At the top of a yard tractor's rear mast, a lidar of 8.6 kg has to be fixed so that it can be changed without taking down the mast. The lidar's flat foot is 296 mm across and has four M8 threads, 16 deep, on a 190 mm square; the mast, 140 mm square, ends in a flat face with four M8 threads on a 56 mm square and a 30 mm cable hole, all on one axis and with parallel sides. It stands in rain and salt air, takes shocks of 5 g and a grab at the lidar with 1 kN, and 40 are needed a year.

The two bolt patterns differ, so an adapter plate goes between them: 240 × 240 × 10 mm, laser-cut from 6061-T6 and anodised against salt.

The lidar covers the inner screws, so these are countersunk from above. The cones are 18 mm wide and 4.5 deep, which leaves 5.5 mm of plate under them and a flat seat for the lidar. The outer four holes are 9 mm. They lie 25 mm outside the mast's sides, so their screws go in from below and the lidar comes off while plate and mast stay put.

M8 × 20 screws reach 10 mm into the lidar's threads. A shock of 5 g is 8.6 × 49 = 420 N, and even the grab of 1 kN is small for a plate of this thickness; countersinks and stiffness decide the 10 mm. The middle hole repeats the mast's 30 mm for the cable.

The model, in build123d:

```python
"""Rear head plate."""

from functools import cache
from build123d import *

HEAD_T = 10
HEAD_PITCH = 56
SUNK_D = 18
REAR_HEAD = (240, 240)
MAIN_LIDAR_PITCH = 190
CLEAR = {5: 5.5, 6: 6.6, 8: 9, 10: 11, 12: 13.5, 14: 15.5, 16: 17.5, 20: 21}
SIDES = (1, -1)


def grid(pitch_x, pitch_y, z=0):
    return [Pos(x * pitch_x / 2, y * pitch_y / 2, z) for x in SIDES for y in SIDES]


def holes(places, d, depth=None):
    with Locations(*places):
        Hole(d / 2, depth)


def pad(place, size, radius, height, taper=0, mode=Mode.ADD):
    with BuildSketch(Plane(place)) as face:
        RectangleRounded(*size, radius)
    extrude(face.sketch, height, taper=taper, mode=mode)


def head_holes(screws):
    with Locations(*grid(HEAD_PITCH, HEAD_PITCH, HEAD_T)):
        CounterSinkHole(CLEAR[8] / 2, SUNK_D / 2, counter_sink_angle=90)
    holes(screws, CLEAR[8])
    Hole(15)


@cache
def make_rear_head_plate():
    with BuildPart() as part:
        pad(Location(), REAR_HEAD, 12, HEAD_T)
        head_holes(grid(MAIN_LIDAR_PITCH, MAIN_LIDAR_PITCH))
    return part.part


result = make_rear_head_plate()
```
